Under a drone's nose a camera hangs in a clear cup, on soft mounts that let it sway about 2 mm. Design the housing round it. Measure from the deck's underside and the aircraft's centre. The camera's centre is 54.5 mm down and 140 mm ahead. The cup is 61 mm across, tapers from 13.5 mm below that centre and ends 31 mm below it, 19 mm across; its flange, 76 mm over the lugs, starts 21.5 mm above it, with screw heads 1.8 mm high beneath. The camera looks ahead, to 20° down, and straight down; it also turns 45° to either side. M3 nuts in the deck are at ±73 mm, 136 mm ahead, and ±30 mm, 102 mm ahead. Two 16 mm leg tubes run from ±60.5 mm, 108 mm ahead and 2.5 mm up, to ±148 mm, 289 mm ahead and 291.5 mm lower. Behind, the cargo bay's front wall is 88 mm ahead; the bay's fairing reaches 130 mm ahead, and at the middle its top edge is 90.7 mm down. Expect wind and dust. Quantity: 60 a year.

The housing must shield the cup without ever touching it, or the soft mounts do nothing. So its inside follows the cup at 2.3 mm, or 2.2 mm at the cone's upper end, and a ledge stays 4.7 mm under the flange, which leaves 2.9 mm below the screw heads.

Below the camera the wall becomes a keel. A window above a sloping sill gives the view ahead and to 20° down, and an 18 mm hole in the tip gives the view straight down. The sill rises toward the sides, so with the camera turned 45° the view ends at 18° down, 2° short of the need. The sill's rear ends must come down 4 mm, to 10 mm below the camera's centre (`SILL = (-16, -10)`); the view then reaches 20.9° down at that turn. Between those two the keel blocks the camera; that is the price of guarding the cup.

It is printed in PA12, with a 2 mm skin. The keel's wall varies: 1.7 mm where it hangs from the floor, 6.2 mm beside the cup, and down to 1.4 mm on its cone. Four screws go in from below through 6.5 mm wells and seat 5.5 mm under the deck, so short M3 screws do. The legs pass through 17.5 mm holes, which means they come out before the chin does.

CAD program (FreeCAD, mm):

```python
"""Chin. x = y = 0 is the aircraft's centre, ahead is -y, and the deck's underside is at z = 303.5, with z up."""

import math
import FreeCAD as App
import Part
from FreeCAD import Vector

DECK_T = 2.5
DECK_TOP = 306
DECK_Z = DECK_TOP - DECK_T
CLEAR = {1.6: 1.8, 2: 2.4, 2.2: 2.5, 2.5: 2.9, 3: 3.4, 4: 4.5}
WALL = 2
BOW = [(0, 1), (0.08, 0.995), (0.26, 0.972), (0.44, 0.945), (0.55, 0.918), (0.66, 0.875), (0.84, 0.79), (0.955, 0.715), (0.997, 0.62), (1, 0.48), (1, 0.26), (1, 0)]
LEG_TOP, FOOT_AT = (60.5, 108, DECK_TOP), (148, 289, 14.5)
LEG_D = 16
CHIN = [(267, 38, 156), (273, 49, 165), (279, 61, 174), (285, 70, 181), (291, 78, 184), (297, 85, 186), (DECK_Z, 87, 186)]
CHIN_BACK, CHIN_BEVEL = -96, 2
CHIN_SCREWS, CHIN_SEAT, CHIN_WELL = [(-73, -136), (73, -136), (-30, -102), (30, -102)], 298, 6.5  # driven from below
CAMERA_AT = Vector(0, -140, 249)
KEEL_R, KEEL_KNEE, KEEL_TIP, KEEL_TIP_R, SILL = 39, -11, -35, 11, (-16, -6)  # heights from the camera's centre
CUP_R = 30.5
CUP_KNEE = -13.5
CUP_TIP = -31
CUP_TIP_R = 9.5
CUP_FLANGE, CUP_LUG_R, CUP_LUGS, CUP_LUG = (21.5, 24.5), 35, 6, 6.4
SWAY = 2.3
CHIN_LEDGE = 16.8


def polar(r, degrees):
    return r * math.cos(math.radians(degrees)), r * math.sin(math.radians(degrees))


def block(x, y, z):
    """A box between the given limits."""
    return Part.makeBox(x[1] - x[0], y[1] - y[0], z[1] - z[0], Vector(x[0], y[0], z[0]))


def bore(d, depth, at, along=Vector(0, 0, -1)):
    """A flat-bottomed hole down from the given point."""
    return Part.makeCylinder(d / 2, depth, at, along)


def lathe(profile):
    """A solid of revolution about z from (radius, z) corners."""
    points = [Vector(r, 0, z) for r, z in profile]
    face = Part.Face(Part.makePolygon(points + points[:1]))
    return face.revolve(Vector(0, 0, 0), Vector(0, 0, 1), 360)


def spline(points, first, last, knots):
    """A cubic spline through the points at the given knots, with first and last as its end derivatives."""
    gaps = [b - a for a, b in zip(knots, knots[1:])]
    inner = range(1, len(points) - 1)
    slopes = [first, *[Vector() for _ in inner], last]
    for _ in range(60):  # settles the slopes for continuous curvature
        for i in inner:
            g, h = gaps[i - 1], gaps[i]
            pull = (points[i] - points[i - 1]) * (3 * h / g) + (points[i + 1] - points[i]) * (3 * g / h)
            slopes[i] = (pull - slopes[i - 1] * h - slopes[i + 1] * g) * (0.5 / (g + h))
    poles = [points[0], points[0] + first * (gaps[0] / 3)]
    for i in inner:
        g, h = gaps[i - 1], gaps[i]
        a = points[i] + slopes[i] * (h / 3)
        b = points[i + 1] - slopes[i + 1] * (h / 3)
        poles.append(a - (b - a) * (g / h))
    poles += [points[-1] - last * (gaps[-1] / 3), points[-1]]
    curve = Part.BSplineCurve()
    curve.buildFromPolesMultsKnots(poles, [4, *[1 for _ in inner], 4], knots, False, 3)
    return curve


def plan(z, half, length, outline):
    """A level section of four like quarters through the outline, which runs from the bow round to the beam."""
    steps = [0.0]
    for a, b in zip(outline, outline[1:]):
        steps.append(steps[-1] + math.hypot(a[0] - b[0], 1.8 * (a[1] - b[1])))
    points = [Vector(x * half, y * length, z) for x, y in outline]
    quarter = spline(points, Vector(half, 0, 0), Vector(0, -length / 1.8, 0), steps).toShape()
    other = quarter.mirror(Vector(0, 0, 0), Vector(1, 0, 0))
    front = [edge.mirror(Vector(0, 0, 0), Vector(0, 1, 0)) for edge in (quarter, other)]
    return Part.Wire([quarter, *front, other])


def hull(rows, outline, wall=0, past=(0, 0)):
    """A smooth upright body through rows (z, half width, half length); with wall, the room inside it, whose ends move by past."""
    sections = []
    for k, (z, half, length) in enumerate(rows):
        a, b = rows[max(k - 1, 0)], rows[min(k + 1, len(rows) - 1)]
        slopes = [(b[i] - a[i]) / (b[0] - a[0]) for i in (1, 2)]
        shift = past[0] if k == 0 else past[1] if k == len(rows) - 1 else 0
        sections.append(plan(z + shift, *[size + shift * s - wall * math.hypot(1, s) for size, s in zip((half, length), slopes)], outline))
    return Part.makeLoft(sections, True, False, False, 8)


def cup_flange(height, grow=0):
    lugs = [Part.makeCylinder(CUP_LUG / 2 + grow, height, Vector(*polar(CUP_LUG_R, 360 / CUP_LUGS * i), 0)) for i in range(CUP_LUGS)]
    return Part.makeCylinder(CUP_LUG_R + grow, height).multiFuse(lugs)


top, half, length = CHIN[-1]
cone = polar(SWAY, -25)  # the keel's inside follows the cup's cone

room = hull([*CHIN[:-1], (top, half - CHIN_BEVEL, length - CHIN_BEVEL)], BOW, WALL, (WALL, 1))
room = room.common(block((-100, 100), (-200, CHIN_BACK - WALL), (200, 400)))
for x, y in CHIN_SCREWS:
    room = room.cut(bore(CHIN_WELL + 2 * WALL, 40, Vector(x, y, DECK_Z + 2)))

bevel = block((-100, 100), (-200, 0), (top - CHIN_BEVEL - 1, top + 1))
bevel = bevel.cut(hull([(top - CHIN_BEVEL - 2, half + 1.5, length + 2), (top + 2, half - CHIN_BEVEL - 2, length - CHIN_BEVEL - 2)], BOW))

keel = lathe([(0, KEEL_TIP), (KEEL_TIP_R, KEEL_TIP), (KEEL_R, KEEL_KNEE), (KEEL_R, CUP_FLANGE[0] - 1), (0, CUP_FLANGE[0] - 1)])
# the window, over a sill that rises toward the cheeks
corners = [(-KEEL_R - 2, SILL[0] - 1), (-8, SILL[1]), (-8, 30), (-KEEL_R - 2, 30)]
window = Part.Face(Part.makePolygon([Vector(-50, y, z) for y, z in corners + corners[:1]]))
keel = keel.cut(window.extrude(Vector(100, 0, 0))).removeSplitter()

chin = hull(CHIN, BOW).common(block((-100, 100), (-200, CHIN_BACK), (200, 400)))
chin = chin.cut(bevel).cut(room)
chin = chin.fuse(keel.translated(CAMERA_AT))
inside = lathe([(0, KEEL_TIP - 1), (KEEL_TIP_R - 2, KEEL_TIP - 1), (KEEL_TIP_R - 2, CUP_TIP - SWAY), (CUP_TIP_R - cone[1], CUP_TIP - SWAY), (CUP_R + SWAY, CUP_KNEE + cone[1]), (CUP_R + SWAY, 40), (0, 40)])
chin = chin.cut(inside.translated(CAMERA_AT))

ledge = Part.makeCylinder(KEEL_R + 0.5, 40)
ledge = ledge.cut(block((-1.5 * KEEL_R, 1.5 * KEEL_R), (-8, 3 * KEEL_R - 8), (-1, 41)))
ledge = ledge.fuse(cup_flange(40, SWAY)).removeSplitter()
chin = chin.cut(ledge.translated(CAMERA_AT + Vector(0, 0, CHIN_LEDGE)))

for side in (-1, 1):
    leg_top = Vector(side * LEG_TOP[0], -LEG_TOP[1], LEG_TOP[2])
    foot = Vector(side * FOOT_AT[0], -FOOT_AT[1], FOOT_AT[2])
    chin = chin.cut(bore(LEG_D + 1.5, 80, leg_top, foot - leg_top))

for x, y in CHIN_SCREWS:
    chin = chin.cut(bore(CLEAR[3], DECK_Z - CHIN_SEAT, Vector(x, y, DECK_Z)))
    chin = chin.cut(bore(CHIN_WELL, 40, Vector(x, y, CHIN_SEAT)))

result = chin.removeSplitter()
Part.show(result)
```
